This is the moving half of the hinge that swings a sensor boom out from a satellite's wall, once in orbit and a few times in test. One is needed a year.

Datum is the middle of the hinge axis, with y along the folded boom and z away from the wall. The stainless pin is 3 mm in diameter, between fixed ears 19 mm apart. The wall lies at z = -3.5. The boom's back lies at z = 2.7 and starts at y = 3.5; two M2 x 8 screws come through its 3 mm thickness at (±7, 6.5). A torsion spring, 5.4 mm across and 8.3 mm long, sits on the middle of the pin. Its legs reach 8 mm along y, one to the boom and one to the wall.

The leaf turns 90 degrees, dry, in vacuum. Launch loads it with 45 N.

Pin, spring and boom all meet within a few millimetres, so the leaf is a small fork milled from 6061. It still needs hard anodising, for a hard face that turns on the stainless pin without grease.

It is 18.6 mm wide, which leaves 0.2 mm to each ear. A slot 9.4 mm wide takes the spring and runs to y = 9, so the 8 mm legs can reach both boom and wall. Two knuckles of 4.6 mm remain, joined by a bridge 3.5 mm long.

The knuckles have a radius of 2.7 mm. That brings their top level with the boom's back and clears the wall by 0.8 mm through the whole swing. The bore is 3.05 mm for free turning, and must still be so once anodised. A 50 µm coat would take 0.05 mm off the diameter, which is all the play, so the coat is held to 25 µm and the bore is reamed to 3.08 mm before it. The M2 threads are plugged against the coat. At 45 N the pin presses with 45 / (2 × 4.6 × 3) = 1.6 MPa.

The M2 threads go right through the 5.4 mm thickness, and the screws use 5 mm of it.

CAD program (CadQuery, mm):

```python
"""Hinge leaf. Here z = 0 is the wall, and the hinge axis lies at z = 3.5."""

import cadquery as cq

LEAD_IN = 0.3
AXIS_Z = 3.5
PIN_D = 3
PIN_PLAY = 0.05
KNUCKLE_R, LEAF_W, LEAF_L, LEAF_SLOT, LEAF_SCREW = 2.7, 18.6, 12.5, (9.4, 9), (7, 6.5)
BOOM_BACK = AXIS_Z + KNUCKLE_R


def pair(point):
    return [(-point[0], point[1]), point]


leaf = (
    cq.Workplane("YZ")
    .moveTo(0, AXIS_Z - KNUCKLE_R)
    .lineTo(LEAF_L, AXIS_Z - KNUCKLE_R)
    .lineTo(LEAF_L, BOOM_BACK)
    .lineTo(0, BOOM_BACK)
    .threePointArc((-KNUCKLE_R, AXIS_Z), (0, AXIS_Z - KNUCKLE_R))
    .close()
    .extrude(LEAF_W / 2, both=True)
)

slot = (
    cq.Workplane("XY")
    .box(LEAF_SLOT[0], LEAF_L + LEAF_SLOT[1], BOOM_BACK, centered=(True, False, False))
    .translate((0, -LEAF_L, 0))
)
leaf = leaf.cut(slot)

leaf = (
    leaf.copyWorkplane(cq.Workplane("XY", origin=(0, 0, BOOM_BACK)))
    .pushPoints(pair(LEAF_SCREW))
    .hole(2)
)

# Pin seat with a lead-in
leaf = (
    leaf.copyWorkplane(cq.Workplane("YZ", origin=(LEAF_W / 2, 0, 0)))
    .pushPoints([(0, AXIS_Z)])
    .cskHole(PIN_D + PIN_PLAY, PIN_D + PIN_PLAY + 2 * LEAD_IN, 90)
)

result = leaf
```
